Six slim struts carry the platform of a fast food-handling robot. Each has a ball socket at both ends; this part is the length between them.

- The ball centres of a strut are 1,200 mm apart. Each socket piece takes up 68 mm from its ball's centre.
- The socket pieces, and two cable clamps on one strut, will be made to suit this part.
- Load: push or pull along the strut, up to 3.1 kN. At that force a socket lets go of its ball. The strut must not buckle first, with a factor of 2.
- The strut moves with every pick, so each gram costs drive torque. Aim for less than 1 kg.
- It hangs over open food, is hosed with caustic and chlorinated cleaners, and must not trap water.
- The yearly need is 1,200, six for each robot.

Buckling decides this part, not strength. It asks for a wide, thin section, and a plain round tube is also the easiest shape to rinse.

I take 316 tube, 22 mm across with a 1.5 mm wall. Its second moment of area is 5,100 mm⁴. Over the 1,200 mm between the balls it buckles at π² × 193,000 × 5,100/1,200² = 6.7 kN, 2.2 times the load. A 16 mm tube with the same wall would buckle at 2.4 kN, before the socket lets go. The direct stress is only 3,100/97 = 32 MPa.

The length is 1,200 − 2 × 68 = 1,064 mm, and the mass 0.82 kg.

The ends are sawn square and welded to the socket pieces, which closes the tube against water. There are no holes or steps. The exact distance between the balls is cut later, in the sockets, so a saw's accuracy is enough here.

The part in CadQuery (millimetres):

```python
"""Forearm tube."""

import cadquery as cq

FOREARM = 1200
ROD_FROM = 68
ROD_D, ROD_WALL = 22, 1.5

d = ROD_D
wall = ROD_WALL
length = FOREARM - 2 * ROD_FROM

result = (
    cq.Workplane("XY")
    .circle(d / 2)
    .circle(d / 2 - wall)
    .extrude(length)
)
```
